The plastic end lids of a mobile robot, 3.2 mm thick, rest on the tops of four 25 mm steel posts, and at each post this part holds the lid down and closes a 12 mm hole in it. Each post has an M10 thread, 24 mm deep, which otherwise takes a lifting eye, so the part is removed by hand tool now and then and must keep wood dust out of the thread. It carries no other load, is seen from outside, and 200 are needed a year.

Holding down a lid takes little force, so the cap and its screw can be one plastic piece. Acetal turns cleanly, threads well and doesn't scratch the painted lid. At 200 a year, turning from bar beats paying for a mould.

The 44 mm head covers the 12 mm hole widely and spreads the clamping force on the thin lid. It is only 3 mm high, with a 1 mm chamfer, so little can catch on it.

The stud is 23 mm long. After the 3.2 mm lid, 19.8 mm of it enters the post, short of the thread's 24 mm, so the head always seats first. A relief, 7.6 mm in diameter and 3 mm long under the head, lies within the lid's thickness and lets the thread run out cleanly.

Two 3 mm holes on a 30 mm circle take a pin spanner. They keep the head flat, where a hexagon would stand proud.

CAD program (CadQuery, mm):

```python
"""Post cap."""

import cadquery as cq

CAP_D = 44
CAP_H = 3

CAP_PINS, CAP_PIN_D, CAP_STUD_L, CAP_RELIEF = [(15, 0), (-15, 0)], 3, 23, (7.6, 3)


def make_post_cap():
    """It holds the lid down, and shuts the thread for a lifting eye."""
    cap = cq.Workplane("XY").circle(CAP_D / 2).extrude(CAP_H).faces(">Z").edges().chamfer(1)
    stud = (
        cq.Workplane("XY", origin=(0, 0, -CAP_STUD_L))
        .circle(10 / 2)
        .extrude(CAP_STUD_L - CAP_RELIEF[1])
        .faces("<Z")
        .edges()
        .chamfer(1)
    )
    relief = cq.Workplane("XY").circle(CAP_RELIEF[0] / 2).extrude(-CAP_RELIEF[1])  # the thread's relief
    pins = cq.Workplane("XY").pushPoints(CAP_PINS).circle(CAP_PIN_D / 2).extrude(CAP_H)  # for a pin spanner
    return cap.union(relief).union(stud).cut(pins)


result = make_post_cap()
```
